A small gear pump, 2 cm³ per turn at up to 16 MPa, is driven by one V-belt of section B from a groove of 140 mm pitch diameter, and must turn at the same 2,200 rpm. The pump shaft is 16 mm in diameter and 32 mm long from its shoulder, with a 5 mm key, and ends in an M12 thread for a nut and washer. The belt runs 22 mm from the shoulder. Round the shaft, two bolt heads 13 mm across flats stand on a 42 mm radius and reach 1.3 mm past the shoulder. It works in dust beside the engine; we need one per machine, 300 a year.

Equal speed means an equal pitch diameter, 140 mm. The load is small: 2 cm³ × 16 MPa / 2π = 5.1 N m, or 73 N at the belt, so a single groove and a 5 mm key are ample.

The groove is cut at 34° and is 14 mm wide at the pitch diameter. An angle of 38° suits section B only above 190 mm pitch diameter; at 140 mm the bent belt would bear on its lower edges and wear there. The driving groove bends the belt just as sharply, so its designer is asked for the same angle and width.

The pulley is turned in one piece from continuously cast iron bar, and the keyway is broached through.

The rim is 24 mm wide, centred on the belt, and starts 10 mm from the shoulder. That keeps it almost 9 mm clear of the bolt heads. A hub 50 mm across bridges the gap and passes between the heads.

The whole is 34 mm long on a 32 mm seat. It therefore stands 2 mm past the seat, and the nut clamps the pulley against the shoulder instead of bottoming on the shaft.

CAD program (build123d, mm):

```python
"""Pump pulley. z runs along the shaft toward its thread: the shoulder is at z = 174, the middle of the belt at z = 196."""

import math
from functools import cache
from build123d import *

GROOVE_W = 14  # at the pitch diameter
BELT_TOP = 4
GROOVE_DEPTH = 14
GROOVE_ANGLE = 34  # section B up to 190 pitch diameter
PUMP_PULLEY_D = 140
PUMP_BELT_Y = 196


def outline(points, radius=0, grow=0):
    """A polygon, grown all round, with rounded corners."""
    turn = sum(a[0] * b[1] - a[1] * b[0] for a, b in zip(points, [*points[1:], points[0]]))
    with BuildSketch(mode=Mode.PRIVATE) as shape:
        Polygon(*(points if turn > 0 else points[::-1]), align=None)
        if grow:
            offset(amount=grow, kind=Kind.INTERSECTION)
        if radius:
            fillet(shape.vertices(), radius)
    return shape.sketch


def block(x0, x1, y0, y1, z0, z1, radius=0):
    box = Solid.make_box(x1 - x0, y1 - y0, z1 - z0, Plane((x0, y0, z0)))
    return box.fillet(radius, box.edges()) if radius else box


def steps(start, *stages):
    """The corners (radius, z) of a stepped shaft or bore; each stage is (diameter, z at its end)."""
    return [corner for (d, end), z in zip(stages, (start, *(end for _, end in stages))) for corner in ((d / 2, z), (d / 2, end))]


def half_section(outside, inside=None, edge=0.5):
    """The half section between an outside and a bore, with its square edges chamfered."""
    corners = [*outside, *(inside or [(0, outside[0][1]), (0, outside[-1][1])])[::-1]]
    section = []
    for a, b, c in zip([corners[-1], *corners], corners, [*corners[1:], corners[0]]):
        before, after = Vector(*b) - Vector(*a), Vector(*c) - Vector(*b)
        if b[0] and before.normalized().cross(after.normalized()).Z > 0.999:
            size = min(edge, 0.45 * before.length, 0.45 * after.length)
            section += [tuple(Vector(*b) - before.normalized() * size)[:2], tuple(Vector(*b) + after.normalized() * size)[:2]]
        else:
            section.append(b)
    return section


def turned(section):
    """A half section, revolved about z."""
    with BuildPart(mode=Mode.PRIVATE) as piece:
        with BuildSketch(Plane.XZ):
            add(outline(section))
        revolve(axis=Axis.Z)
    return piece.part


def vee_grooves(pitch_d, centres):
    top, slope = pitch_d / 2 + BELT_TOP, math.tan(math.radians(GROOVE_ANGLE / 2))
    wide, narrow = GROOVE_W / 2 + BELT_TOP * slope, GROOVE_W / 2 - (GROOVE_DEPTH - BELT_TOP) * slope
    return [corner for z in centres for corner in ((top, z - wide), (top - GROOVE_DEPTH, z - narrow), (top - GROOVE_DEPTH, z + narrow), (top, z + wide))]


def rim(pitch_d, z0, z1, centres):
    return [(pitch_d / 2 + BELT_TOP, z0), *vee_grooves(pitch_d, centres), (pitch_d / 2 + BELT_TOP, z1)]


PUMP_PULLEY = half_section(steps(PUMP_BELT_Y - 22, (50, PUMP_BELT_Y - 12)) + rim(PUMP_PULLEY_D, PUMP_BELT_Y - 12, PUMP_BELT_Y + 12, [PUMP_BELT_Y]), steps(PUMP_BELT_Y - 22, (16, PUMP_BELT_Y + 12)))


@cache
def make_pump_pulley():
    with BuildPart() as pulley:
        add(turned(PUMP_PULLEY))
        add(block(0, 10.3, -2.5, 2.5, 160, 220), mode=Mode.SUBTRACT)  # keyway DIN 6885, 5 wide
    return pulley.part


result = make_pump_pulley()
```
